Design the insulating body of the sockets that UPS battery cartridges plug into; 12,800 a year.

In mm, forward from the wall: two screws with shoulders 5.5 across, 3.1 long, and heads 14 across hold it 26 above and below its middle. It must float 2 sideways, 1 up or down. The wall's opening is 42 × 39.

The cartridge has two wells, 18 apart, 11 wide and 19.8 high, with corners of radius 3, narrowing 0.5° a side, with a 2.5 lead-in. They run from 8.2 to 49.2; a blade on each floor ends at 29.2.

Each pole has a spring contact: a channel 6.2 wide, 15 high, whose leaves reach 38 ahead of its seat. Its shank, 10.2 × 0.8, lies 2.7 outward of the pole's middle and latches 3 behind the seat.

It carries 22 A at a nominal 192 V to earth. With the cartridge out, a 12 mm finger must not touch contacts.

The contacts stay live when a cartridge is out, so each sits in a closed tube. The tube's mouth is about 7 × 16 mm, too narrow for a 12 mm finger, and the contact starts 7 mm inside it. A standard test finger ends in a 37° wedge with a 2 mm nose, which enters a gap of 7.2 mm by 2 + (3.6 − 2/cos 18.5°)/tan 18.5°, or about 6.4 mm. It stops about half a millimetre short of the live contact; in tubes of 44 mm, with the contact 6 mm inside, it would touch. The test finger is still to be tried on the tubes.

At 12,800 a year the body is injection-moulded, in flame-retardant PBT with 30% glass. The tubes are 45 mm long and end 1.2 mm short of the wells' floors. Outside they taper by 0.5°, like the wells, with about 0.2 mm of play a side. The bores widen toward the mouth by the same angle, so the core can leave.

The 3 mm flange leaves 0.1 mm under the screws' heads, and slots of 9.5 × 7.5 mm give the float. The wells' lead-in catches a tube that stands 3 mm off line, more than the 2 mm of float.

Slots of 0.9 × 10.3 mm pass the contacts' shanks, which latch behind the flange.

CAD program (CadQuery, mm):

```python
"""Socket housing. Its tubes are too narrow for a 12 mm finger, and too long for its tip to reach the contacts.

Origin: on the flange's front face, 3 forward of the wall; z points forward.
"""

import cadquery as cq

ROOT_R = 0.8  # at the feet of the tubes
SOCKET_FLANGE = (46, 66)
SOCKET_HOLES = 52
FLANGE_T = 3
TUBE_X, TUBE, TUBE_L, TUBE_WALL, TUBE_R, TUBE_LEAD_IN, TUBE_DRAFT = 9, (10.6, 19.4), 45, 2.1, 3, 0.4, 0.5
LEAF_T = 0.8
LEAF_BOX = (6.2, 15, 20)
SOCKET_FLOAT = (2, 1)
SHOULDER = (5.5, 3.1)
LEAF_X, SHANK_W = TUBE_X + (LEAF_BOX[0] - LEAF_T) / 2, LEAF_BOX[1] - 6 * LEAF_T


def pole_outlines(size, corner):
    return cq.Sketch().rarray(2 * TUBE_X, 1, 2, 1).rect(*size).reset().vertices().fillet(corner)


def connector_flange(size):
    return (
        cq.Workplane("XY")
        .box(*size, FLANGE_T, centered=(True, True, False))
        .translate((0, 0, -FLANGE_T))
        .edges("|Z")
        .fillet(4)
    )


bore = [side - 2 * TUBE_WALL for side in TUBE]
bores = cq.Workplane("XY").placeSketch(pole_outlines(bore, 0.3)).extrude(TUBE_L, taper=-TUBE_DRAFT)
tubes = cq.Workplane("XY").placeSketch(pole_outlines(TUBE, TUBE_R)).extrude(TUBE_L, taper=TUBE_DRAFT)

float_slots = (
    cq.Workplane("XY")
    .rarray(1, SOCKET_HOLES, 1, 2)
    .slot2D(*(SHOULDER[0] + 2 * play for play in SOCKET_FLOAT))
    .extrude(-FLANGE_T)
)
shank_slots = (
    cq.Workplane("XY")
    .rarray(2 * LEAF_X, 1, 2, 1)
    .rect(LEAF_T + 0.1, SHANK_W + 0.1)
    .extrude(-FLANGE_T)
)

socket = (
    connector_flange(SOCKET_FLANGE)
    .union(tubes)
    # the feet of the tubes
    .edges(cq.selectors.BoxSelector((-20, -20, -0.1), (20, 20, 0.1)))
    .fillet(ROOT_R)
    .faces(">Z")
    .edges()
    .chamfer(TUBE_LEAD_IN)
    .cut(bores)
    .cut(float_slots)
    .cut(shank_slots)
)

result = socket
```
